A metal cover closes a belt space on each side of a robot's wrist. The joint needs a seal against welding dust and against traces of grease from the gears next door.

The casting's face is flat and milled. The cover's rim follows a long rounded outline: 45 mm radius about the wrist axis, straight sides to 75 mm behind it, then tapering to a 39 mm radius about a point 132 mm behind. The rim is 2.5 mm wide and grows to broader pads at its screws. Six M3 screws stand 13, 89 and 148 mm behind the axis, at 41, 39.7 and 31 mm to either side. The cover is set for a joint 0.8 mm thick when tight. On one side of the wrist a 4 mm hole for a setting pin runs right through the casting to the open air. It opens in this face 41 mm from the axis, square to the cover's length.

Belts and pulleys run inside, so nothing may hang into the space. Covers come off at service. Two per robot, 2,000 a year.

A flat face and a joint of 0.8 mm suit a plain sheet gasket. I take nitrile rubber, which stands grease, 1 mm thick, so the screws squeeze it by a fifth.

It is one closed band that follows the cover's outline, 9 mm wide. It stands 0.5 mm outside the rim, so a small shift still leaves the whole rim on rubber. Inward it reaches 8.5 mm from the cover's edge. That is wider than the 2.5 mm rim needs, but it surrounds the screws: each 3.4 mm hole at the straight sides keeps about 2.8 mm of rubber all round and does not tear when the cover is lifted.

The six screws hold the band in place, so it needs no groove or glue.

The band alone does not seal the setting pin's hole. The hole spans 39 to 43 mm from the axis and the rim presses only from 42.5 mm outward, so the rubber lies loose over most of it and welding dust could creep under. A soft plug, pushed in just below the face before the band goes on, closes the hole: 8 mm of 4.5 mm nitrile cord, which is half a millimetre thicker than the hole and so grips and seals. It goes in with a smear of grease, because dry rubber bulges and jams when it is pushed. Squeezed to 4 mm it grows to about 10 mm long, and the casting is 18 mm thick there, so it stays inside the hole. A pick draws it out when the pin is needed. The plug is a piece of its own, cut from bought cord, one per robot or 1,000 a year; the model below is the band alone. The shape is symmetrical about its long axis and fits either side of the wrist. A steel-rule die cuts outline and holes in one stroke, which is cheap tooling for 2,000 a year.

CAD program (CadQuery, mm):

```python
"""Wrist gasket."""

import math
import cadquery as cq

CLEAR = {3: 3.4, 4: 4.5, 5: 5.5, 6: 6.6, 8: 9, 10: 11}


def polar(radius, angle):
    return radius * math.cos(math.radians(angle)), radius * math.sin(math.radians(angle))


WRIST_COVER = [(0, [(0, 0, 45), (75, 0, 45), (132, 0, 39), (75, 0, 45)]), (9, [(0, 0, 43.5), (75, 0, 43.5), (132, 0, 37), (75, 0, 43.5)]),
               (20, [(0, 0, 31), (75, 0, 31), (130, 0, 26), (75, 0, 31)])]
WRIST_COVER_SCREWS = [(x, way * y, way * angle) for x, y, angle in ((13, 41, 90), (89, 39.7, 84), (148, 31, 63)) for way in (1, -1)]
GASKET = 1
GASKET_WIDE = 8.5


def hull(corners, inset=0):
    """The outline of a band drawn round circles (x, y, radius), listed anticlockwise; a negative radius is a hollow."""
    circles = [(x, y, r - inset) for x, y, r in corners]
    pairs = list(zip(circles, circles[1:] + circles[:1]))
    ways = [math.degrees(math.atan2(v - y, u - x) - math.acos((p - q) / math.hypot(u - x, v - y))) for (x, y, p), (u, v, q) in pairs]

    def on(circle, angle):
        x, y, r = circle
        dx, dy = polar(r, angle)
        return x + dx, y + dy

    outline = cq.Workplane("XY").moveTo(*on(circles[0], ways[-1]))
    for k, (a, b) in enumerate(pairs):
        sweep = (ways[k] - ways[k - 1]) % 360 - 360 * (a[2] < 0)
        outline = outline.threePointArc(on(a, ways[k] - sweep / 2), on(a, ways[k])).lineTo(*on(b, ways[k]))
    return outline.close()


screws = [(x, y) for x, y, _ in WRIST_COVER_SCREWS]
# The setting pin's hole under the band is closed by a plug of nitrile cord, a piece of its own
gasket = (
    hull(WRIST_COVER[0][1], -0.5).extrude(GASKET)
    .cut(hull(WRIST_COVER[0][1], GASKET_WIDE).extrude(GASKET))
    .cut(cq.Workplane("XY").pushPoints(screws).circle(CLEAR[3] / 2).extrude(GASKET))
)

result = gasket
```
